A 10 mm air hose runs through the centre of a rotary drive and must stay away from a belt and greased gears. Design the fixed lining for its rear half. Measure forward from the rear face of the cover: the cover has an 18 mm seat, 4 deep, then a 16.5 mm hole to 7.5. A hollow hub turning at up to 100 rpm ends 35 forward; its bore is 17, and starts to narrow 39 forward. The lining must reach inside that hub without touching. Directly behind the cover a motor overhangs the hole, with its underside 2 above the axis. A conical hollow in the motor's lower front edge, centred on the axis, reaches 7.5 above the axis at the front face and runs out at the underside 9.5 behind it; this gives the hose room to leave at a downward angle. There is no load beyond the hose itself; protection is IP40, against solids of 1 mm and more. Quantity: 1,000 a year.

The lining is a plain round tube with a collar, so it is turned from 6061-T6 bar. The 14 mm bore gives the hose 2 mm all round, and the 16 mm outside leaves a 1 mm wall.

At 38 mm long, its front end stands 3 mm inside the turning hub, with 0.5 mm radial clearance and 1 mm to the place where the hub narrows. That overlap shuts the gear space off without a rubbing seal, and the gap suits IP40.

A collar of 17.96 mm, 4 long, fills the cover's seat and sets the depth; it is glued there. Over the last 3 mm the bore flares to 17 mm, so the hose bends over a cone instead of a square edge as it dips under the motor.

The model, in build123d:

```python
"""Hose guide. Its front end stands inside the turning hub with 0.5 all round; its rear end is a bell mouth.

The front end is at z = 0 and forward is +Z; the cover's rear face, from which the brief measures, is at z = -38.
"""

from build123d import *

LEAD = 0.3
SLIP = 0.04
GUIDE_D, GUIDE_BORE, GUIDE_L = 16, 14, 38  # shuts belt and gears off from the through bore
GUIDE_HEAD_D, GUIDE_HEAD_T, GUIDE_MOUTH_D, GUIDE_MOUTH_L = 18, 4, 17, 3


def turned(outside, inside=None):
    """Revolves a section. Both lists are (diameter, z) from front to rear."""
    inside = inside or [(0, outside[0][1]), (0, outside[-1][1])]
    with BuildSketch(Plane.XZ) as section:
        Polygon(*[(d / 2, z) for d, z in [*outside, *inside[::-1]]][::-1], align=None)
    revolve(section.sketch, Axis.Z)


def rod(d, length, lead=LEAD, z=0):
    return [(d - 2 * lead, z), (d, z - lead), (d, z - length + lead), (d - 2 * lead, z - length)]


def hole(d, length, lead=LEAD, z=0):
    return [(d + 2 * lead, z), (d, z - lead), (d, z - length + lead), (d + 2 * lead, z - length)]


GUIDE = ([*rod(GUIDE_D, GUIDE_L)[:2], (GUIDE_D, GUIDE_HEAD_T - GUIDE_L), (GUIDE_HEAD_D - SLIP, GUIDE_HEAD_T - GUIDE_L), (GUIDE_HEAD_D - SLIP, -GUIDE_L)],
         [*hole(GUIDE_BORE, GUIDE_L)[:2], (GUIDE_BORE, GUIDE_MOUTH_L - GUIDE_L), (GUIDE_MOUTH_D, -GUIDE_L)])

with BuildPart() as p:
    turned(*GUIDE)

result = p.part
```
